- Job: the visible foot of a desk figure. It carries the turning body, four toes and a thimble.
- Datum: desk level and the upright waist axis.
- Body: turns on a flat disc, 23 mm across, at height 26. Nothing else may touch its nearly flat underside.
- Waist pivot: a 14 mm round key with flats 11 × 12, 1.6 deep, held by a 2.3 × 8 screw from below (head 4.4).
- Toes: on the four diagonals, 55.5 from the axis. Each has two hooks that slide up from below, 13.8 over the shanks, to height 12, and grip across a 2.1 gap.
- Sole: closes the underside at height 2. Its four screw posts end at height 15, on the diagonals, 37 out; screws reach 6.2 beyond.
- Thimble: 44.5 in front, standing at height 12.5; mouth 14 outside and 12 inside, bore tapering 3.5° a side. It lifts off with about 2 N.
- Load: 10 N on a hand 79 from the axis.
- 30,000 a year, indoors.

The shell has to join a pivot, four toes, a sole and a thimble without visible fastenings, so I mould it in ABS, open below, with 1.8 mm walls.

Pulled upwards, the hand tips the body about the seat's far edge, 11.5 mm beyond the axis. That puts 10 × (79 + 11.5) / 11.5 = 79 N on the waist screw. Its head bears on about 10 mm², so 8 MPa, on 1.8 mm of wall under the key pocket. Outside the seat the top drops 0.25 mm, so that only the disc rubs.

Each foot's end wall has a notch 14.4 mm wide, open below, for the toe's hooks. Four bosses with 1.8 mm pilot holes meet the sole's posts.

The thimble stands in a well over three fingers, 5 mm wide and 1 mm thick. Their tips press 0.25 mm into its bore at 7.5 mm height. Each finger is arched like the bore, which puts its outside 0.8 mm and its inner corners 1.1 mm from the neutral axis: 3 × 0.8 × 0.25 / 7.5² = 1.1% stretch outside, and 3 × 1.1 × 0.25 / 7.5² = 1.5% squeeze at the corners. ABS yields above 2%, so it takes this repeatedly.

The model, in CadQuery:

```python
"""Base shell."""

from math import atan2, cos, radians, sin, tan
import cadquery as cq

WALL = 1.8
THIN = 1.5  # round the thimble's well and the key pocket
DRAFT = 1
LEAD = 0.4  # lead-in chamfers
SCREW_D = 2.3
PILOT_D = 1.8
CLEAR_D = 2.6
BOSS_D = 5
BASE_ROWS = [(2, 54.3, 60.6, 73), (7, 53.6, 59.7, 71.5), (12, 51.8, 57.5, 68), (16.5, 48.5, 53.4, 62),
             (20, 44, 47.8, 54), (23, 37.5, 39.6, 43), (25, 30, 30.7, 31.8), (26, 22, 22, 22)]
SOLE_Z, WAIST_Z = BASE_ROWS[0][0], BASE_ROWS[-1][0]
FOOT_END = 55.5  # from the waist axis to the toe band
SOLE_SCREW_R = 37
SOLE_JOINT_Z = 15
NOTCH_WIDE, NOTCH_HIGH = 14, 10  # takes the toe band's hooks
THRUST_R, RELIEF = 11.5, 0.25  # the torso turns on this land
THIMBLE_Y = -44.5
THIMBLE_Z = 12.5
THIMBLE_D = 14
THIMBLE_WALL = 1
THIMBLE_TAPER, POST_HIGH, POST_WIDE, POST_SET = 3.5, 7.5, 5, 0.25  # three fingers spring against its bore
PIVOT_D = 14
PIVOT_FLATS = (11, 12)
KEY_DEEP = 1.6


def lean(depth, angle=DRAFT):
    return abs(depth) * tan(radians(angle))


def turned(points):
    """A closed outline through (radius, z), revolved about z."""
    return cq.Workplane("XZ").polyline(points).close().revolve(360, (0, 0, 0), (0, 1, 0))


def pin(d, root, tip, draft=0.6):
    """A drafted boss or cored hole along z, d across at its tip."""
    return turned([(0, root), (d / 2 + lean(tip - root, draft), root), (d / 2, tip), (0, tip)])


def pilot(mouth, floor):
    """The hole for a thread-forming screw, with its lead-in."""
    step = LEAD if floor > mouth else -LEAD
    return turned([(0, mouth), (SCREW_D / 2 + 0.1, mouth), (PILOT_D / 2, mouth + step), (PILOT_D / 2 - lean(floor - mouth, 0.55), floor), (0, floor)])


def key_pocket(d, flats):
    """Takes a pivot's key and its screw; z runs into the shell."""
    return (
        cq.Workplane("XY").circle((d + 0.1) / 2).extrude(KEY_DEEP)
        .intersect(cq.Workplane("XY").rect(flats[0] + 0.15, flats[1] + 0.15).extrude(KEY_DEEP))
        .union(pin(CLEAR_D, KEY_DEEP, KEY_DEEP + WALL + 1))
    )


def key_boss(d):
    return pin(d + 2 * THIN, WALL / 2, KEY_DEEP + WALL, 2)


def inward(rows, inset, size):
    """For each row of a loft that closes towards its last row: how far an inner skin lies back and in."""
    shifts = [(1 if inset else 0, inset)]
    for before, after in zip(rows, rows[2:]):
        slope = atan2(size(before) - size(after), after[0] - before[0])
        shifts.append((inset * sin(slope), inset * cos(slope)))
    return shifts + [(inset, inset * 0.3)]


def base_plan(z, side, between, corner):
    """A square with slightly hollow sides and round corners."""
    mean, ripple = (side + corner + 2 * between) / 4, (side + corner - 2 * between) / 4
    turns = [radians(k * 360 / 32) for k in range(32)]
    radii = [mean + (side - corner) / 2 * cos(4 * t) + ripple * cos(8 * t) for t in turns]
    points = [cq.Vector(r * sin(t), r * cos(t), z) for r, t in zip(radii, turns)]
    return cq.Wire.assembleEdges([cq.Edge.makeSpline(points[::-1], periodic=True, parameters=list(range(33)))])


def foot_ends(inset):
    side = 2 * (FOOT_END - inset)
    return cq.Workplane("XY").rect(side, side).extrude(WAIST_Z + 2, taper=0.6).rotate((0, 0, 0), (0, 0, 1), 45)


def base_skin(inset=0.0):
    shifts = inward(BASE_ROWS, inset, lambda row: row[2])
    plans = [base_plan(z - back, *(r - less for r in radii)) for (z, *radii), (back, less) in zip(BASE_ROWS, shifts)]
    return cq.Workplane(obj=cq.Solid.makeLoft(plans)).intersect(foot_ends(inset))


POST_R = THIMBLE_D / 2 - THIMBLE_WALL - lean(POST_HIGH, THIMBLE_TAPER) + POST_SET


def thimble_post():
    """Three fingers: their roots clear the thimble's mouth, and their tips press in its tapered bore."""
    top, flare = THIMBLE_Z + POST_HIGH, lean(POST_HIGH, 0.55)
    return (
        cq.Workplane("XY", origin=(0, 0, THIMBLE_Z))
        .polarArray(POST_R, 90, 360, 3)
        .rect(6, POST_WIDE)
        .extrude(POST_HIGH, taper=0.6)
        .intersect(turned([(POST_R - 1 - flare, THIMBLE_Z), (POST_R + flare, THIMBLE_Z), (POST_R, top - 0.3), (POST_R - 0.2, top), (POST_R - 1, top)]))
    )


def thimble_well():
    return pin(THIMBLE_D + 0.6, WAIST_Z + 1, THIMBLE_Z, 1.5)


def base_notches():
    return (
        cq.Workplane("XY", origin=(0, 0, SOLE_Z - 1))
        .polarArray(FOOT_END, 45, 360, 4)
        .rect(8, NOTCH_WIDE + 0.4)
        .extrude(NOTCH_HIGH + 1, taper=DRAFT)
    )


def at_waist(part):
    """Turned over, so that z runs down from the waist."""
    return part.rotate((0, 0, 0), (1, 0, 0), 180).translate((0, 0, WAIST_Z))


def at_screws(part):
    shape = part.val()
    return cq.Workplane("XY").polarArray(SOLE_SCREW_R, 45, 360, 4).eachpoint(lambda loc: shape.moved(loc))


room = (
    base_skin(WALL)
    .cut(pin(THIMBLE_D + 0.6 + 2 * THIN, WAIST_Z, THIMBLE_Z - THIN, 1.5).translate((0, THIMBLE_Y, 0)))
    .cut(at_screws(pin(BOSS_D, WAIST_Z, SOLE_JOINT_Z)))
    .cut(at_waist(key_boss(PIVOT_D)))
)
result = (
    base_skin()
    .cut(room)
    .cut(thimble_well().translate((0, THIMBLE_Y, 0)))
    .union(thimble_post().translate((0, THIMBLE_Y, 0)))
    .cut(at_screws(pilot(SOLE_JOINT_Z, WAIST_Z - 3.6)))
    .cut(base_notches())
    .cut(at_waist(key_pocket(PIVOT_D, PIVOT_FLATS)))
    .cut(turned([(THRUST_R, WAIST_Z), (THRUST_R + RELIEF, WAIST_Z - RELIEF), (30, WAIST_Z - RELIEF), (30, WAIST_Z + 1), (THRUST_R, WAIST_Z + 1)]))
)
```
